A floor robot grips hard floors, rugs and 15 mm sills with two of these tyres, so a million are needed a year. Each sits on an ABS hub whose rim is 21 mm wide and 58 mm across at its outboard edge, narrowing inboard by 0.6 degrees a side. The axle runs 34 mm above the floor. Round the wheel there is a roof 35 mm from the axle, a wall 1.7 mm beyond the rim's inboard edge, and a gear case 0.8 mm beyond the outboard one. The tyre carries up to 42 N and passes 0.7 N m at most, at 80 rpm. It must not creep round the hub or mark floors.

The axle's height fixes the outside at 68 mm, which leaves 5 mm of tyre on the rim. A separate rubber ring could creep, so TPU is moulded straight over the hub. At 0.7 N m the rim passes 24 N, spread over some 3,800 mm², so the bond is hardly loaded.

For sills the tread needs edges that hook. Each side has 20 grooves, 1.7 mm deep at the tyre's edge and 2 mm near its middle, and about 3.7 mm wide at the surface, which leaves at least 2.8 mm of material beneath. The two rows are staggered by half a pitch, so a block on one side meets the floor beside a groove on the other, and the wheel runs more evenly.

The grooves stop at a middle rib 1.2 mm wide. The mould parts there, and each half draws its own row of grooves out sideways without slides. The tread is crowned by 0.5 mm toward its rounded edges.

CAD program (CadQuery, mm):

```python
"""Tyre, about the wheel's axle. z points outboard; z = 0 lies 2.4 beyond the rim's outboard edge."""

import math
import cadquery as cq

DRAFT = 1.0
FINE = 0.6
WHEEL_D, TYRE_W, TRACK, RIM_D, LUGS = 68, 21, 239, 58, 20
CASE_X = 132.4


def tan(degrees):
    return math.tan(math.radians(degrees))


TYRE_IN = TRACK / 2 - TYRE_W / 2 - CASE_X  # the wheel's inner face, along the axle


def rim_r(z):
    return RIM_D / 2 - (TYRE_IN + TYRE_W - z) * tan(FINE)


inner, middle, outer, r = TYRE_IN, TYRE_IN + TYRE_W / 2, TYRE_IN + TYRE_W, WHEEL_D / 2

tyre = (
    cq.Workplane("YZ")
    .polyline([(rim_r(inner), inner), (r - 0.5, inner), (r, middle), (r - 0.5, outer), (rim_r(outer), outer)])
    .close()
    .revolve(360, (0, 0, 0), (0, 1, 0))
    .edges(cq.selectors.RadiusNthSelector(-2))  # the two shoulders
    .fillet(1.2)
)

for face, end, stagger in ((inner - 0.1, middle - 0.6, 0), (outer + 0.1, middle + 0.6, 0.5)):
    groove = (
        cq.Workplane("XY", origin=(0, 0, face))
        .polyline([(-2.2, -1.5), (1, -2.2), (1, 2.2), (-2.2, 1.5)])
        .close()
        .extrude(end - face, taper=DRAFT)
        .val()
    )
    grooves = (
        cq.Workplane("XY")
        .polarArray(r, 360 * (stagger + 0.25) / LUGS, 360, LUGS)
        .eachpoint(lambda loc: groove.moved(loc))
    )
    tyre = tyre.cut(grooves)

result = tyre
```
